Two of these join the cover of a bench generator to the rear wall of its steel chassis, which makes 2,000 a year.

Measure from the inner face of that wall and from the axis of the screw. The screw is a 4.2 × 13 mm tapping screw that comes square through the 1.9 mm wall. Straight above it, the underside of the ABS cover has a level seat, 0.6 mm deep and 16.2 mm square with 2 mm corners. The seat is centred 8 mm from the wall, and its floor lies 26.6 mm above the screw's axis.

Someone may lift the 4.6 kg unit by the rear edge of the cover. Three such points then share 45 N, so allow 15 N upward on each. Mains wiring runs nearby, so the part must not feed a flame. The room is at 0 to 40 °C.

This is a plain ABS V0 block, sawn from bar and drilled. The cover is ABS too, so solvent cement joins the two, and the V0 grade suits the mains wiring.

The section is 16 × 16 mm with 2 mm corners, which drops into the seat with 0.1 mm of play on each side. The seat thus places the block, and its flat side lies against the wall. The top gives about 250 mm² of cemented face: 15 N / 250 mm² = 0.06 MPa.

The block is 34.6 mm high: 26.6 mm up to the seat and 8 mm below the screw's axis. That leaves 6.35 mm of plastic below the 3.3 mm pilot hole, the same as at its sides. The pilot is about 0.8 of the screw's diameter and runs right through. The screw uses about 11 mm of its 16 mm.

The part in build123d (millimetres):

```python
"""Rear block."""

from build123d import *

CHASSIS_TOP = 114
BLOCK = 16
BLOCK_R = 2
PILOT = 3.3
SEAT = 0.6
BLOCK_FOOT = 80
REAR_SCREW_Z = 88
REAR_BLOCK = (BLOCK, CHASSIS_TOP + SEAT)


def make_rear_block(reach, top):
    """Its face at x = 0 lies on the rear wall; z = 0 is its foot, 8 mm below the screw's axis."""
    with BuildPart() as block:
        with BuildSketch():
            RectangleRounded(reach, BLOCK, BLOCK_R, align=(Align.MAX, Align.CENTER))
        extrude(amount=top - BLOCK_FOOT)
        with Locations(Plane.YZ * Pos(0, REAR_SCREW_Z - BLOCK_FOOT)):
            Hole(PILOT / 2, BLOCK + 2)
    return block.part


result = make_rear_block(*REAR_BLOCK)
```
